Close the drive end of a servo motor, hold its front bearing and bolt it to a machine. Depths run back from the mounting face. The machine has an 80 mm bore for a 3 mm spigot, and four M6 screws on a 100 mm circle at 45 degrees, their 10 mm heads behind the flange. A 17 x 25 x 4 seal starts at 0.3 mm and a 17 x 40 x 12 bearing at 7.5 mm. A 58 mm retainer plate, recessed over the bearing, starts at 18 mm and takes four M4 screws from the front on a 48 mm circle, at 0 and 90 degrees, on 8 mm washers seated 5.3 mm deep. At 25.5 mm it meets a 91 mm square housing, its corners cut back 15.5 mm to let the M6 screws in from behind, with an 84 mm recess, 7 mm deep, sealed by a 1.5 mm O-ring. Four M4 screws at ±40.5, ±25 mm seat 7 mm deep. It carries 491 N radial, 165 N axial and 8 N m at 100 °C. Stay within 105 mm square; 5,000 a year.

At 5,000 a year a pressure die casting in A380 pays: only the fits and faces are turned, from 0.5 mm of stock, and the holes drilled. The flange is 92 mm square and 7.5 mm thick. Behind it the corners are recessed 16 mm, which clears the M6 heads by 0.36 mm.

The bearing sits in a 46 mm boss with a 3 mm wall. The boss ends at 17.8 mm, 0.2 mm short of the retainer, so the plate clamps the bearing and not the casting. A 6 mm pilot carries the O-ring groove.

Thick lumps would shrink and turn porous. A recess in the front and a room behind leave a 2.5 mm web, and eight voids hollow the lobes. The long screws pass through four of these. Those voids are 5.4 mm wide at most, so the 7 mm heads bear on the walls beside them. Their cores are slender and will wear.

CAD program (CadQuery, mm):

```python
"""Front shield. The mounting face is z = 0 and z points to the machine, so places behind it have negative z; names that end in _X are places along z."""

import math
import cadquery as cq

FLANGE = 92
FLANGE_T = 7.5
FLANGE_CORNER_D = 123
FLANGE_FACE_D = 117
BODY = 91
NOTCH = 15.5
EDGE_R = 3
NOTCH_R = 4
HEAD_ROOM = 0.5  # the front shield's recesses are this much wider, for the heads of M6 mounting screws
SEAM = 0.5
SHIELD_L = 25.5
STOCK = 0.5  # left on the die castings' machined faces
DRAFT = 2
CORE_DRAFT = 4
BLEND = 1.5
HAUNCH = 0.8  # the 45 degree foot of the walls inside the castings
ROOM_DRAFT = 1.2
SLIP = 0.04
SPIGOT_D = 80
SPIGOT_H = 3
MOUNT_PCD = 100
MOUNT_D = 7
RECESS_D = 73
RECESS_DEPTH = 5
BOSS_D = 53
LOBE_D = 12.5
LOBE_BLEND = 2.2
RIB_W = 2.8
RIB_R = 1
RIB_SUNK = 1
WEB_T = 2.5
GUTTER = [(36, -RECESS_DEPTH - WEB_T), (37.5, -5.4), (38.4, -5.4), (38.9, -5.9)]  # the room behind the web follows the recess round its corner, which thins the rim
FRONT_BOSS = (46, 9.5)  # the bearing boss and its screw lobes, across
RETAINER_PCD = 48
RETAINER_CBORE_D = 9.5
RETAINER_CBORE_DEPTH = 5.3
TIE_AT = (40.5, 25)
TIE_CBORE_D = 8
TIE_CBORE_DEPTH = 7
M4_CLEAR = 4.5
PILOT_D = 84
PILOT_L = 6
PILOT_BORE = 79
ORING_ROOT_D = 81.7
ORING_GROOVE = (2, 4)  # from and to, along the pilot
SHIELD_VOID = [(39.7, 16.6), (40.8, 15.5), (42.2, 15.5), (43.2, 16.5), (43.2, 26.3), (41.8, 27.7)]
TIE_VOID = (0, [(39.2, 27.7), (37.8, 26.3), (37.8, 22)], -TIE_CBORE_DEPTH - 1.5)  # narrow, so that the tie screw's head bears beside it
PLAIN_VOID = (90, [(35.8, 27.7), (34.8, 26.7), (35.2, 25)], -7)
FRONT_BEARING = (17, 40, 12)
FRONT_BEARING_X = -7.5 - FRONT_BEARING[2]
RETAINER = (34, 58, 6)
RETAINER_PILOT = (FRONT_BEARING[1] + 0.1, 1.5)  # the recess that centres the retainer on the outer ring
FRONT_BOSS_X = FRONT_BEARING_X + RETAINER_PILOT[1] + 0.2  # the boss stays clear, so that the retainer clamps the outer ring
SEAL = (17, 25, 4)
SEAL_X = -0.3 - SEAL[2]


def polar(radius, angle):
    return radius * math.cos(math.radians(angle)), radius * math.sin(math.radians(angle))


def tan(angle):
    return math.tan(math.radians(angle))


def corners(x, y):
    return [(x, y), (-x, y), (-x, -y), (x, -y)]


MOUNT_HOLES = [polar(MOUNT_PCD / 2, 45 + 90 * k) for k in range(4)]
RETAINER_HOLES = [polar(RETAINER_PCD / 2, 90 * k) for k in range(4)]
TIE_HOLES = corners(*TIE_AT)


def turned(points):
    """Half a section through the z axis, revolved."""
    return cq.Workplane("XZ").polyline(points).close().revolve(360, (0, 0, 0), (0, 1, 0))


def four_ways(quarter):
    """A quarter of an outline, mirrored into all four quadrants."""
    half = quarter + [(-x, y, r) for x, y, r in quarter[::-1]]
    return half + [(-x, -y, r) for x, y, r in half]


def body_corners(across, wider=0):
    """The square with four recessed corners."""
    flat, lobe, grown = across / 2, across / 2 - NOTCH - wider, (across - BODY) / 2
    return four_ways([(flat, lobe, EDGE_R + grown), (lobe, lobe, NOTCH_R - grown + 2 * wider), (lobe, flat, EDGE_R + grown)])


def body_outline(across, z, wider=0):
    """The body's outline at a height, with its square corners rounded."""
    points = body_corners(across, wider)
    arcs = []
    for k, (x, y, radius) in enumerate(points):
        corner = cq.Vector(x, y, z)
        before = (cq.Vector(*points[k - 1][:2], z) - corner).normalized() * radius
        after = (cq.Vector(*points[(k + 1) % len(points)][:2], z) - corner).normalized() * radius
        middle = corner + (before + after) * (1 - math.sqrt(0.5))
        arcs.append((corner + before, middle, corner + after))
    edges = []
    for k, (start, middle, end) in enumerate(arcs):
        edges.append(cq.Edge.makeThreePointArc(start, middle, end))
        edges.append(cq.Edge.makeLine(end, arcs[(k + 1) % len(arcs)][0]))
    return cq.Wire.assembleEdges(edges)


def lobed_outline(z, boss_r, lobe_r, grown):
    """A round boss with four screw lobes blended into it, grown by its draft."""
    at = RETAINER_PCD / 2
    r, lobe, blend = boss_r + grown, lobe_r + grown, LOBE_BLEND - grown
    # Centre of the blend between the boss and a lobe
    a, b = boss_r + LOBE_BLEND, lobe_r + LOBE_BLEND
    angle = math.degrees(math.acos((a**2 + at**2 - b**2) / (2 * a * at)))
    cx, cy = polar(a, angle)
    ux, uy = -cx / a + (at - cx) / b, -cy / a - cy / b
    size = math.hypot(ux, uy)
    tip = (at + (cx - at) * lobe / b, cy * lobe / b)
    middle = (cx + blend * ux / size, cy + blend * uy / size)
    foot = polar(r, angle)

    quarter = [(middle[0], -middle[1]), (tip[0], -tip[1]), (at + lobe, 0), tip, middle, foot, polar(r, 45), (foot[1], foot[0])]
    outline = cq.Workplane("XY", origin=(0, 0, z)).moveTo(foot[0], -foot[1])
    for _ in range(4):
        for via, end in zip(quarter[::2], quarter[1::2]):
            outline = outline.threePointArc(via, end)
        quarter = [(-y, x) for x, y in quarter]
    return outline.close().val()


def lobed_boss(boss_r, lobe_r, cast_end, ends, angle):
    """A lobed boss between two heights, widening by an angle of draft from its cast end."""
    outlines = [lobed_outline(z, boss_r, lobe_r, abs(z - cast_end) * tan(angle)) for z in ends]
    return cq.Workplane(obj=cq.Solid.makeLoft(outlines, True))


def pilot_outline(face, way):
    """The centring pilot of an end casting, with its O-ring groove and lead-in, from the joint face to its tip."""
    r, root = (PILOT_D - SLIP) / 2, ORING_ROOT_D / 2
    steps = [(r, 0), (r, ORING_GROOVE[0]), (root, ORING_GROOVE[0]), (root, ORING_GROOVE[1]), (r, ORING_GROOVE[1]), (r, PILOT_L - 0.5), (r - 0.5, PILOT_L)]
    return [(radius, face + way * along) for radius, along in steps]


OUTSIDE_R = 65  # beyond every corner
SHIELD_WAIST_D = SEAL[1] - 3  # the shoulder behind the seal
SHIELD_WAIST_T = 1
SHIELD_SEAL_BORE = [(SEAL[1] / 2 + 0.3, 0), (SEAL[1] / 2, -0.3), (SEAL[1] / 2, SEAL_X), (SHIELD_WAIST_D / 2, SEAL_X)]
SHIELD_BEARING_BORE = [(FRONT_BEARING[1] / 2 + 0.3, FRONT_BOSS_X), (FRONT_BEARING[1] / 2, FRONT_BOSS_X + 0.5), (FRONT_BEARING[1] / 2, FRONT_BEARING_X + FRONT_BEARING[2]),
                       (RETAINER[0] / 2, FRONT_BEARING_X + FRONT_BEARING[2]), (RETAINER[0] / 2, SEAL_X - SHIELD_WAIST_T), (SHIELD_WAIST_D / 2, SEAL_X - SHIELD_WAIST_T)]

floor, boss_end, top = -RECESS_DEPTH - WEB_T, FRONT_BOSS_X - STOCK, SPIGOT_H + STOCK

# Flange, its face falling away at the corners
flange = (
    cq.Sketch()
    .rect(FLANGE, FLANGE)
    .circle(FLANGE_CORNER_D / 2, mode="i")
    .vertices()
    .fillet(EDGE_R)
)
shield = cq.Workplane("XY", origin=(0, 0, -FLANGE_T)).placeSketch(flange).extrude(FLANGE_T, taper=1.5)
shield = shield.cut(turned([(OUTSIDE_R, -0.3 * (OUTSIDE_R - FLANGE_FACE_D / 2)), (FLANGE_FACE_D / 2, 0), (OUTSIDE_R, 0)]))

# Body, down to the seam's chamfer and the joint face
body = cq.Solid.makeLoft(
    [
        body_outline(FLANGE, -FLANGE_T, HEAD_ROOM),
        body_outline(BODY, -SHIELD_L + SEAM, HEAD_ROOM),
        body_outline(BODY - 2 * SEAM, -SHIELD_L, HEAD_ROOM),
    ],
    True,
)
shield = shield.union(cq.Workplane(obj=body))

# Spigot and pilot
shield = shield.union(cq.Workplane("XY").circle(SPIGOT_D / 2).extrude(SPIGOT_H).faces(">Z").edges().chamfer(0.7))
shield = shield.union(turned([(0, -SHIELD_L)] + pilot_outline(-SHIELD_L, -1) + [(0, -SHIELD_L - PILOT_L)]))

# Recess round the boss, whose four screw lobes are tied to the wall by ribs
wall = RECESS_D / 2 - (top + RECESS_DEPTH) * tan(CORE_DRAFT)
recess = (
    turned([(0, top), (RECESS_D / 2, top), (wall, -RECESS_DEPTH), (0, -RECESS_DEPTH)])
    .cut(lobed_boss(BOSS_D / 2, LOBE_D / 2, STOCK, (-RECESS_DEPTH, 0), CORE_DRAFT))
    .faces("<Z")
    .edges()
    .fillet(BLEND)
)
shield = shield.cut(recess)
root = RIB_W / 2 + (RECESS_DEPTH - RIB_SUNK - HAUNCH) * tan(CORE_DRAFT)
flank = [(RIB_W / 2, -RIB_SUNK), (root, HAUNCH - RECESS_DEPTH), (root + 2 * HAUNCH, -HAUNCH - RECESS_DEPTH)]
rib = (
    cq.Workplane("YZ", origin=(BOSS_D / 2, 0, 0))
    .polyline(flank + [(-y, z) for y, z in flank[::-1]])
    .close()
    .extrude((RECESS_D - BOSS_D) / 2)
    .edges("|X and >Z")
    .fillet(RIB_R)
)
for k in range(len(RETAINER_HOLES)):
    shield = shield.union(rib.rotate((0, 0, 0), (0, 0, 1), 90 * k))

# Room behind the web, and the lobed bearing boss in it
tip = -SHIELD_L - STOCK - PILOT_L
room = (
    turned([(0, floor), *GUTTER, (PILOT_BORE / 2, tip), (0, tip)])
    .cut(lobed_boss(FRONT_BOSS[0] / 2, FRONT_BOSS[1] / 2, boss_end, (FRONT_BOSS_X, floor), DRAFT))
    .edges(cq.selectors.BoxSelector((-32, -32, floor - 0.1), (32, 32, floor + 0.1), boundingbox=True))
    .chamfer(HAUNCH)
)
shield = shield.cut(room)

# Voids in the lobes
for turn, inner_side, end in (TIE_VOID, PLAIN_VOID):
    void = (
        cq.Workplane("XY", origin=(0, 0, -SHIELD_L - STOCK))
        .polyline(SHIELD_VOID + inner_side)
        .close()
        .extrude(SHIELD_L + STOCK + end, taper=ROOM_DRAFT)
        .faces(">Z")
        .edges()
        .chamfer(HAUNCH)
    )
    voids = void.mirror("YZ", union=True).mirror("XZ", union=True)
    shield = shield.cut(voids.rotate((0, 0, 0), (0, 0, 1), turn))

# Seal bore and bearing seat
shield = shield.cut(turned([(0, 0)] + SHIELD_SEAL_BORE + SHIELD_BEARING_BORE[::-1] + [(0, FRONT_BOSS_X)]))

# Screw holes
front = cq.Workplane("XY")
shield = shield.copyWorkplane(front).pushPoints(MOUNT_HOLES).hole(MOUNT_D, FLANGE_T + 1)
shield = shield.copyWorkplane(front).pushPoints(TIE_HOLES).cboreHole(M4_CLEAR, TIE_CBORE_D, TIE_CBORE_DEPTH, SHIELD_L + 1)
shield = shield.copyWorkplane(front).pushPoints(RETAINER_HOLES).cboreHole(M4_CLEAR, RETAINER_CBORE_D, RETAINER_CBORE_DEPTH, SHIELD_L)

result = shield
```
